Behind a mower's bumper cover sits the part that lets it give: 12 mm back, 3 mm to each side, returning to centre. The mower weighs 8.7 kg and runs at 0.45 m/s.

Datum: ground under the drive axle's middle, y forward, z up.

- It hangs on three fixed posts, Ø12 with Ø26 × 3 heads, at (±114.5, 106.5) and (0, 137). The heads' tops are at z 74, the chassis above at z 77.4. Posts go in last, from below.
- Two Ø12 springs along y, at x ±56, z 84, push it forward from y 169.2, together 17 to 52 N.
- The cover has screw towers, tops at z 73, at (±160, 130) and (±60, 174). Its upper rim is at z 102.
- Two magnet carriers stand at (±90.5, 69), z 63.
- A battery box fills x ±77 back from y 110.

Wet, dirty. 30,000 a year.

Guides, spring seats and screw bosses all belong in one stiff piece, so I mould it in PP-GF30, which water does not swell.

Three lugs reach back to the posts. In each, a guide plate lies on the post's head. It is 3.2 mm thick in front, and the draft of the slide below thins it to 3.0 mm over the resting post. Under the chassis 0.3 mm is free at rest and 0.2 mm at full travel. Its slot ends in a V at front and rear. The springs pull the rear V onto the post, which centres the bumper. A push from the side slides along the 45° flank and becomes an equal move back. The slot's ends are the stops.

Below each guide plate is a lower plate with a 28 mm wide window, through which the Ø26 head goes in. The head runs in the space between them, 11 to 12 mm high, which a mould slide forms together with the spring holes.

A 3 mm deck closes the cover's top, and bosses hang from it to the screw towers.

The impact is 0.88 J and the springs absorb 0.41 J. Braking cannot be relied on for the other 0.47 J: to take all of it would need 39 N from first touch, nearly half the mower's weight, from the driven wheels alone on wet ground. What it leaves strikes the slots' front ends, so they must stand up to 0.47 J, which is still to be tested.

The model, in CadQuery:

```python
"""Bumper bracket."""

import math
import cadquery as cq

SIDES = (-1, 1)


def mirrored(half):
    """A whole outline from its right half, listed from the tail to the nose."""
    return [*half, *[(-x, *rest) for x, *rest in reversed(half) if x]]


def pairs(*places):
    """Each place on the left and on the right."""
    return [(s * x, *rest) for x, *rest in places for s in SIDES]


def rect(x0, x1, y0, y1, radius=0):
    x0, x1 = sorted((x0, x1))
    return [(x0, y0, radius), (x1, y0, radius), (x1, y1, radius), (x0, y1, radius)]


def polar(radius, angle, x=0, y=0):
    return x + radius * math.cos(math.radians(angle)), y + radius * math.sin(math.radians(angle))


def turned_about(corners, x, y, angle):
    """An outline turned by an angle and set down at x, y."""
    c, s = polar(1, angle)
    return [(x + c * u - s * v, y + s * u + c * v, *rest) for u, v, *rest in corners]


def bow(y, radius, angle, x, corner):
    """An arc across the centreline with its crown at y: its apex, and the corner where its tangent reaches x."""
    apex = y + radius * (1 / math.cos(math.radians(angle)) - 1)
    return (0, apex, abs(radius)), (x, apex - math.copysign(x, radius) * math.tan(math.radians(angle)), corner)


DRAFT = 1
RIB_DRAFT = 0.6
SHUT_OFF = 3  # lean of the faces where cavity and core meet
WALL = 3  # the bracket's wall, deck and lower plates
SKIN = 2.5  # covers
LARGE, MEDIUM, SMALL, TINY = 4.2, 3.5, 2.9, 2.2  # thread-forming screws, ISO 7049 heads
PILOT = {LARGE: 3.3, MEDIUM: 2.8, SMALL: 2.3, TINY: 1.7}
CLEAR = {LARGE: 4.8, MEDIUM: 4.1, SMALL: 3.4}
BOSS = {LARGE: 8.4, MEDIUM: 7, SMALL: 5.8, TINY: 5}
BUMPER_TOP_Z = 102
BUMPER_BACK_Y = 118
BUMPER_FRONT = (202, 281, 40, 189.5, 3)
BUMPER_INSIDE = (170, 226, 37, 144.6, 25)
BUMPER_SCREWS = pairs((160, 130), (60, 174))
BUMPER_TOWER_Z, BUMPER_TRAVEL, BUMPER_SWAY = 73, 12, 3  # back, and to each side
LUG_Z, SLOT_W = 60, 28
GUIDE_Z, GUIDE_TOP_Z, GUIDE_TAIL = 74, 77.2, 12.5  # the plate that hangs on each post, and how far it reaches behind it
SIDE_LUG = [(94, 51, 3), (134, 74, 8), (134, 175), (77, 175), (77, 122, 3), (81, 112, 3), (81, 66, 15)]
MIDDLE_LUG = [(-30, 123, 10), (30, 123, 10), (30, 180), (-30, 180)]
FORK_MOUTH = mirrored([(21, 118), (21, 122.5), (10, 123.5, 7), (13, 133)])
POSTS = [(-114.5, 106.5), (114.5, 106.5), (0, 137)]
POST_HEAD = 26
POST_SHANK = 12
BUMPER_MAGNETS = pairs((90.5, 69))
SPRING_X, SPRING_Z, SPRING_Y, BUMPER_SPRING = 56, 84, 110.2, (12, 1.2, 59)  # outside, wire, fitted length


def outline(corners, inset=0):
    """A closed line through corners (x, y, radius), moved inward by the inset."""
    corners = [(cq.Vector(c[0], c[1]), c[2] if len(c) > 2 else 0) for c in corners]
    if sum(a.cross(b).z for (a, _), (b, _) in zip(corners, corners[1:] + corners[:1])) < 0:
        corners.reverse()
    bends = []
    for k, (point, radius) in enumerate(corners):
        coming = (point - corners[k - 1][0]).normalized()
        going = (corners[(k + 1) % len(corners)][0] - point).normalized()
        half = math.atan2(coming.cross(going).z, coming.dot(going)) / 2
        inward, sense = cq.Vector(0, 0, 1).cross(coming + going).normalized(), math.copysign(1, half)
        point = point + inward * (inset / math.cos(half))
        radius = max(radius - sense * inset, 0.4) if radius else 0
        reach = radius * math.tan(abs(half))
        bends.append((point - coming * reach, point + inward * (sense * radius * (1 / math.cos(half) - 1)), point + going * reach))
    line = cq.Workplane("XY").moveTo(bends[0][0].x, bends[0][0].y)
    for (start, middle, end), (following, _, _) in zip(bends, bends[1:] + bends[:1]):
        if (end - start).Length > 1e-6:
            line = line.threePointArc((middle.x, middle.y), (end.x, end.y))
        if (following - end).Length > 1e-6:
            line = line.lineTo(following.x, following.y)
    return line.close()


def slot(x, y, heading, length, width):
    """The outline of a slot that starts round x, y."""
    return turned_about(rect(-width / 2, length + width / 2, -width / 2, width / 2, width / 2 - 0.1), x, y, heading)


def prism(corners, z0, z1, draft=DRAFT, inset=0):
    """An outline at z0, extruded to z1 and narrowing on its way by the draft."""
    if draft < 0:
        return prism(corners, z1, z0, -draft, inset + abs(z1 - z0) * math.tan(math.radians(draft)))
    solid = outline(corners, inset).extrude(abs(z1 - z0), taper=draft)
    return (solid if z1 > z0 else solid.mirror("XY")).translate((0, 0, z0))


def prisms(outlines, z0, z1, draft=DRAFT, inset=0):
    """Extrudes a list of outlines with draft."""
    solids = cq.Workplane("XY")
    for corners in outlines:
        solids = solids.union(prism(corners, z0, z1, draft, inset))
    return solids


def pegs(places, z0, z1, d, draft=RIB_DRAFT):
    """Round posts or holes from z0 to z1, of diameter d at z1 and wider at z0 by the draft."""
    height = abs(z1 - z0)
    peg = cq.Solid.makeCone(
        d / 2 + height * math.tan(math.radians(draft)), d / 2, height, cq.Vector(0, 0, z0), cq.Vector(0, 0, z1 - z0)
    )
    return cq.Workplane("XY").pushPoints(places).eachpoint(lambda loc: peg.moved(loc))


def pilots(places, mouth, bottom, screw):
    """The cored holes for thread-forming screws; they narrow from their mouths."""
    return pegs(places, mouth, bottom, PILOT[screw] - 2 * abs(bottom - mouth) * math.tan(math.radians(RIB_DRAFT)))


def bumper_plan(front):
    apex, tip = bow(*front)
    inner_apex, heel = bow(*BUMPER_INSIDE)
    return mirrored([inner_apex, (heel[0], BUMPER_BACK_Y, heel[2]), (tip[0], BUMPER_BACK_Y, 1.5), tip, apex])


def behind_bumper(half_width, ahead, z0, z1):
    """The room behind the bumper's inner arc, widening upward."""
    apex, corner = bow(BUMPER_INSIDE[0] + ahead, BUMPER_INSIDE[1] + ahead, BUMPER_INSIDE[2], half_width, 0)
    return prism(mirrored([(half_width, 0), corner, apex]), z0, z1, -SHUT_OFF)


def lug_windows():
    """The openings that the posts go in through: slanted in the side lugs, open to the rear in the middle one."""
    windows = [slot(*POSTS[0], -45, 15, SLOT_W), slot(*POSTS[1], -135, 15, SLOT_W), slot(*POSTS[2], 0, 0, SLOT_W), FORK_MOUTH]
    return [prism(window, LUG_Z - 1, LUG_Z + WALL, SHUT_OFF) for window in windows]


def tunnels():
    """The room that each post's head moves in, between lug and guide plate; it widens toward the rear."""
    reach, ahead = POST_HEAD / 2 + BUMPER_SWAY + 0.3, POST_HEAD / 2 + BUMPER_TRAVEL
    mouth = rect(-reach, reach, LUG_Z + WALL - 0.2, GUIDE_Z)
    tunnel = prism(mouth, -20, 130, -0.52, 20 * math.tan(math.radians(0.52))).rotate((0, 0, 0), (1, 0, 0), 90)
    room = behind_bumper(170, 1.5, LUG_Z, BUMPER_TOP_Z)
    return [tunnel.translate((x, y + ahead, 0)).intersect(room) for x, y in POSTS]


def guide_slot(x, y):
    """The way of a post in its guide plate, with a V at each end. The springs centre it in the rear one, and a push from the side cams the bumper back."""
    return moved_by_corners(mirrored([(0, 0, 0.05), (BUMPER_SWAY, BUMPER_SWAY, 0.05), (BUMPER_SWAY, BUMPER_TRAVEL - BUMPER_SWAY, 0.05), (0, BUMPER_TRAVEL, 0.05)]), y, x)


def spring_cores():
    return (
        cq.Workplane("XZ", origin=(0, SPRING_Y + BUMPER_SPRING[2], 0))
        .pushPoints([(s * SPRING_X, SPRING_Z) for s in SIDES])
        .circle((BUMPER_SPRING[0] + 0.6) / 2)
        .extrude(170)
    )


def make_bumper_bracket():
    lugs = [[(s * x, *rest) for x, *rest in SIDE_LUG] for s in SIDES] + [MIDDLE_LUG]
    deck_z, seat_y = BUMPER_TOP_Z - WALL, SPRING_Y + BUMPER_SPRING[2]
    wall = behind_bumper(140, WALL, LUG_Z, BUMPER_TOP_Z).cut(behind_bumper(170, 0, LUG_Z - 1, BUMPER_TOP_Z + 1))
    (x, y), (_, middle_y) = POSTS[1:]
    side_guide = [(x - 9, y - GUIDE_TAIL, 3), (x + 25, y - GUIDE_TAIL), (x + 25, 180), (x - 19.5, 180), (x - 19.5, y + 6), (x - 15, y + 6), (x - 15, y - 3, 3)]
    guides = [*[[(s * u, *rest) for u, *rest in side_guide] for s in SIDES], rect(-19.5, 19.5, middle_y - GUIDE_TAIL, 180)]
    hollows = prisms(lugs, LUG_Z + 11, LUG_Z + WALL, inset=2.1).intersect(
        prism(rect(15 - x, x - 15, 0, 190), LUG_Z, BUMPER_TOP_Z, 0)
    )
    arms = prisms(lugs, LUG_Z, LUG_Z + 11).cut(hollows)
    for guide, lug in zip(guides, lugs):
        arms = arms.union(prism(guide, LUG_Z, GUIDE_TOP_Z).intersect(prism(lug, LUG_Z, GUIDE_TOP_Z)))
    for opening in [*tunnels(), *lug_windows()]:
        arms = arms.cut(opening)
    arms = arms.intersect(behind_bumper(139, 1.5, LUG_Z - 1, BUMPER_TOP_Z))

    spring_seats = [rect(s * (SPRING_X - 6), s * (SPRING_X + 10), seat_y - 0.4, seat_y + 2.4) for s in SIDES]
    magnet_holes = (
        cq.Workplane("XY", origin=(0, 0, LUG_Z)).pushPoints(BUMPER_MAGNETS).circle(CLEAR[MEDIUM] / 2).extrude(WALL)
    )
    return (
        wall.union(arms)
        .union(prism(bumper_plan(BUMPER_FRONT), deck_z, BUMPER_TOP_Z, inset=SKIN + 0.7))
        .union(pegs(BUMPER_SCREWS, deck_z + 1, BUMPER_TOWER_Z, BOSS[LARGE]))
        .union(prisms(spring_seats, deck_z + 1, SPRING_Z - 8, RIB_DRAFT))
        .cut(pilots(BUMPER_SCREWS, BUMPER_TOWER_Z, BUMPER_TOWER_Z + 14.5, LARGE))
        .cut(pegs(BUMPER_SCREWS, BUMPER_TOP_Z, BUMPER_TOWER_Z + 14.5, 4))
        # The slots are the bumper's guide and its stops
        .cut(prisms([guide_slot(*at) for at in POSTS], GUIDE_Z - 0.5, GUIDE_TOP_Z, 0, -POST_SHANK / 2 - 0.02))
        .cut(magnet_holes)
        .cut(spring_cores())
    )


def moved_by_corners(corners, y, x=0):
    return [(u + x, v + y, *rest) for u, v, *rest in corners]


result = make_bumper_bracket()
```
